- The outside socket for a motor's encoder cable, sealed into a cover of PBT-GF30.
- Datum: the cover's flat pad, plus outward, in mm.
- Plug: its nose needs a mouth of 11 x 8 from +5 down to +1, with a 1.8 square key in one corner. Four M2 screws on 15.4 x 10.4 hold it. Its gasket lies round the mouth at +1.
- Contacts: nine 0.6 pins, rows of five and four, 2.1 apart in a row and 2.2 between rows. Tips at +4; tails at -3.5, where wires are soldered. Each has a 1 mm collar at 0.
- Cover: a window 18.4 x 16.4 with 3 mm corners, its centre 1.4 and 0.3 off the plug's. Round its mouth is a recess 0.6 wide and 1 deep.
- IP65 with the plug on; 5 V, 0.15 A.
- 60,000 a year.

Nine pins and a watertight joint point to one moulding with the contacts and four brass M2 inserts set in the tool. I use the cover's own PBT-GF30, so the two can be welded by ultrasound, with no gasket or screws between them.

The weld is a shear joint. A skirt 3.4 mm long enters the window. As moulded, the 2.4 mm of it next to the flange are 0.25 mm a side too wide. Welding drives that band 1.4 mm in, and the melt fills the recess round the window. A 24.4 x 20 mm flange hides it.

The floor is 2 mm thick and encloses the contacts' collars, so a plug can't push them through. Round towers of 4.7 mm leave at least 0.8 mm of plastic about each insert. A 0.4 mm rim surrounds the gasket and is open on two sides to drain.

The gate sits on a small post inside the skirt, where its stub touches neither weld nor seat.

The model, in CadQuery:

```python
"""Encoder receptacle. z = 0 lies on the cover's pad. Contacts and inserts are moulded in.

As moulded, a band round the skirt is wider than the window; welding shears it 1.4 mm in, and its melt fills the flash trap."""

import cadquery as cq

FRAME = 60
DRAFT, CORE_DRAFT, FINE_DRAFT = 1, 3, 0.5
LEAD_IN = 0.3
INSERT_D, INSERT_L = 3, 4
RECEPTACLE_FLANGE, RECEPTACLE_FLANGE_R, RECEPTACLE_FLANGE_T = (24.4, 20), 4.4, 1
RIM_W, RIM_H, RIM_GAP = 0.85, 0.4, 8
RECEPTACLE_INSERTS, RECEPTACLE_TOWER_D, RECEPTACLE_H = (15.4, 10.4), 4.7, 5
RECEPTACLE_BLOCK, RECEPTACLE_MOUTH, RECEPTACLE_KEY = (19.6, 10.2), (11, 8), 1.8
RECEPTACLE_DIMPLE, RECEPTACLE_DIMPLE_DEEP = (2.4, 4.8), 1.5
WINDOW, WINDOW_AT, WINDOW_R = (18.4, 16.4), (1.4, 0.3), 3
SKIRT_WALL = 1.2
SKIRT_L = 3.4
RECEPTACLE_FLOOR = 2
WELD_BITE, WELD_BAND, FLASH_TRAP = 0.25, 2.4, (0.6, 1)  # the shear joint's interference a side and its length; width and depth of the room for its melt
GATE_POST, GATE_POST_D = (0, 4.5), 1.6  # inside the skirt, where the gate's vestige hangs clear of seat and weld
CONTACT_D, CONTACT_PITCH, CONTACT_ROWS, CONTACT_TIP, CONTACT_TAIL = 0.6, 2.1, 2.2, 4, 3.5
CONTACT_COLLAR_D, CONTACT_COLLAR_T = 1, 0.4


def grid(across, along):
    return [(x * across / 2, y * along / 2) for x, y in ((1, 1), (-1, 1), (-1, -1), (1, -1))]


CONTACTS = [((k - 2) * CONTACT_PITCH, -CONTACT_ROWS / 2) for k in range(5)] + [((k - 1.5) * CONTACT_PITCH, CONTACT_ROWS / 2) for k in range(4)]


def rounded(size, radius, wider=0):
    """A rectangle with round corners, grown by wider on every side."""
    return cq.Sketch().rect(*[v + 2 * wider for v in size]).vertices().fillet(radius + wider).reset()


def level(z, at=(0, 0)):
    return cq.Workplane("XY", origin=(*at, z))


CONTACT_SECTION = [(0, CONTACT_TIP), (CONTACT_D / 4, CONTACT_TIP), (CONTACT_D / 2, CONTACT_TIP - CONTACT_D / 2), (CONTACT_D / 2, CONTACT_COLLAR_T / 2),
                   (CONTACT_COLLAR_D / 2, CONTACT_COLLAR_T / 2), (CONTACT_COLLAR_D / 2, -CONTACT_COLLAR_T / 2), (CONTACT_D / 2, -CONTACT_COLLAR_T / 2),
                   (CONTACT_D / 2, -CONTACT_TAIL), (0, -CONTACT_TAIL)]


def make_encoder_contact():
    return cq.Workplane("XZ").polyline(CONTACT_SECTION).close().revolve(360, (0, 0), (0, 1))


welded = True

wider, length = FLASH_TRAP if welded else (WELD_BITE, WELD_BAND)
floor = RECEPTACLE_FLANGE_T

flange = level(0).placeSketch(rounded(RECEPTACLE_FLANGE, RECEPTACLE_FLANGE_R)).extrude(floor)

# the rim round the plug's gasket, open at both sides to drain
rim = (
    level(floor)
    .placeSketch(rounded(RECEPTACLE_FLANGE, RECEPTACLE_FLANGE_R))
    .extrude(RIM_H)
    .cut(level(floor).placeSketch(rounded(RECEPTACLE_FLANGE, RECEPTACLE_FLANGE_R, -RIM_W)).extrude(RIM_H))
    .cut(level(floor).rect(RIM_GAP, FRAME).extrude(RIM_H))
)

block_section = rounded(RECEPTACLE_BLOCK, 0.5).push(grid(*RECEPTACLE_INSERTS)).circle(RECEPTACLE_TOWER_D / 2).reset().clean()
block = level(floor).placeSketch(block_section).extrude(RECEPTACLE_H - floor, taper=FINE_DRAFT)

mouth_section = (
    rounded(RECEPTACLE_MOUTH, 0.5)
    .push([(-RECEPTACLE_MOUTH[0] / 2, RECEPTACLE_MOUTH[1] / 2)])  # the key
    .rect(2 * RECEPTACLE_KEY, 2 * RECEPTACLE_KEY, mode="s")
    .reset()
)
mouth = level(RECEPTACLE_H).placeSketch(mouth_section).extrude(-(RECEPTACLE_H - floor), taper=FINE_DRAFT)

dimples = (
    level(RECEPTACLE_H)
    .pushPoints([(-RECEPTACLE_INSERTS[0] / 2, 0), (RECEPTACLE_INSERTS[0] / 2, 0)])
    .rect(*RECEPTACLE_DIMPLE)
    .extrude(-RECEPTACLE_DIMPLE_DEEP, taper=DRAFT)
)

skirt = (
    level(0, WINDOW_AT)
    .placeSketch(rounded(WINDOW, WINDOW_R))
    .extrude(-SKIRT_L, taper=FINE_DRAFT)
    .faces("<Z")
    .edges()
    .chamfer(LEAD_IN)
)
band = level(0, WINDOW_AT).placeSketch(rounded(WINDOW, WINDOW_R, wider)).extrude(-length)
cavity = (
    level(-SKIRT_L, WINDOW_AT)
    .placeSketch(rounded(WINDOW, WINDOW_R, -SKIRT_WALL))
    .extrude(SKIRT_L + floor - RECEPTACLE_FLOOR, taper=DRAFT)
)
gate_post = level(-SKIRT_L, GATE_POST).circle(GATE_POST_D / 2).extrude(SKIRT_L, taper=-CORE_DRAFT)

inserts = level(RECEPTACLE_H).pushPoints(grid(*RECEPTACLE_INSERTS)).circle(INSERT_D / 2).extrude(-INSERT_L)
contact = make_encoder_contact().val()
contacts = level(0).pushPoints(CONTACTS).eachpoint(lambda loc: contact.moved(loc))

receptacle = (
    flange.union(rim)
    .union(block)
    .cut(mouth)
    .cut(dimples)
    .union(skirt)
    .union(band)
    .cut(cavity)
    .union(gate_post)
    .cut(inserts)
    .cut(contacts)
)

result = receptacle
```
